Along the top and bottom of a freezer door runs a seal that also holds the door shut, 4,000 pieces a year, joined at the corners to two uprights whose centrelines are 564 mm apart. It is fixed in a groove in the door's inner face, 4.4 wide at the mouth, narrowing slightly, and 4 deep; the closed door leaves 10 mm from that face to a flat painted steel flange, and 15 mm is free on each side of the groove's centreline, but only 12 above the top seal where the flap of the door switch hangs. A flexible magnet strip of 9 × 3 mm must lie close to the steel and pull with about 30 N per metre, at room temperature, and the seal must follow small errors in the gap and come out for replacement.

A weak pull of 30 N per metre can only close an uneven gap if the seal hardly resists. So the section is a hollow bellows 21 wide and 10 high, with side walls of 0.5. The magnet sits in a closed pocket at the crown, with only 0.5 of material between it and the steel. The pocket is 9.4 × 3.3 inside, with walls of 0.5; at exactly 9 × 3 it would leave the strip no play to slide in along the rail. The magnet's own pull draws it against the crown, so the play doesn't hold it off the steel.

The foot is a dart, slit 1.8 wide into two legs. Its barbs measure 5.2 across in a groove of 4.4, so the legs spring inward, grip, and can still be pulled out. A base 1 thick spreads that hold under the bellows.

All of this is constant along the length, so TPE is extruded, which also allows the corners to be welded by heat. The rail is sawn at 45° at both ends, 564 long on its middle line. Uprights can be cut from the same extrusion.

The model, in CadQuery:

```python
"""Gasket rail."""

import cadquery as cq

HALF = 297.5
FRONT = 50
DOOR_T = 40
GASKET_W = 2 * HALF - 31
DART, GROOVE, MAGNET, BELLOWS = 4.4, 4, (9, 3), 0.5
POCKET = (MAGNET[0] + 0.4, MAGNET[1] + 0.3)  # play for the strip to slide in along the rail
POCKET_Y = FRONT - DOOR_T - BELLOWS - POCKET[1] / 2


def symmetric(points):
    """The right half of an outline, followed by its mirror image in the Y axis."""
    return points + [(-x, y) for x, y in reversed(points)]


def dart(length):
    """The gasket's barbed foot; it is slit, so that its two legs spring against the groove."""
    half, slit = DART / 2, 0.9
    foot = [(slit, -1), (slit, -GROOVE), (half - 0.3, -GROOVE), (half + 0.4, -2.5), (half + 0.1, -2), (half + 0.2, 0), (half + 0.2, 1)]
    return cq.Workplane("XY").polyline(symmetric(foot)).close().extrude(length, both=True)


def gasket(length):
    """A bellows, thin enough for the magnet in its pocket to draw it on to the cabinet."""
    high, (w, t), b, half, crown = FRONT - DOOR_T, POCKET, BELLOWS, 10.5, 8
    outer = [(half, 0), (half, high - 3), (crown, high)]
    inner = [(half - b, 1), (half - b, high - 3.2), (crown - b / 2, high - b)]
    bellows = (
        cq.Workplane("XY")
        .polyline(symmetric(outer)).close()
        .polyline(symmetric(inner)).close()
        .extrude(length, both=True)
    )
    pocket = (
        cq.Workplane("XY")
        .center(0, POCKET_Y)
        .rect(w + 2 * b, t + 2 * b)
        .rect(w, t)
        .extrude(length, both=True)
    )
    return bellows.union(dart(length)).union(pocket)


length = GASKET_W

# the rail between its two mitred ends
reach = 20
mitre = (
    cq.Workplane("XZ")
    .polyline([
        (-reach, -length / 2 + reach),
        (reach, -length / 2 - reach),
        (reach, length / 2 + reach),
        (-reach, length / 2 - reach),
    ])
    .close()
    .extrude(FRONT, both=True)
)

result = gasket(length).intersect(mitre)
```
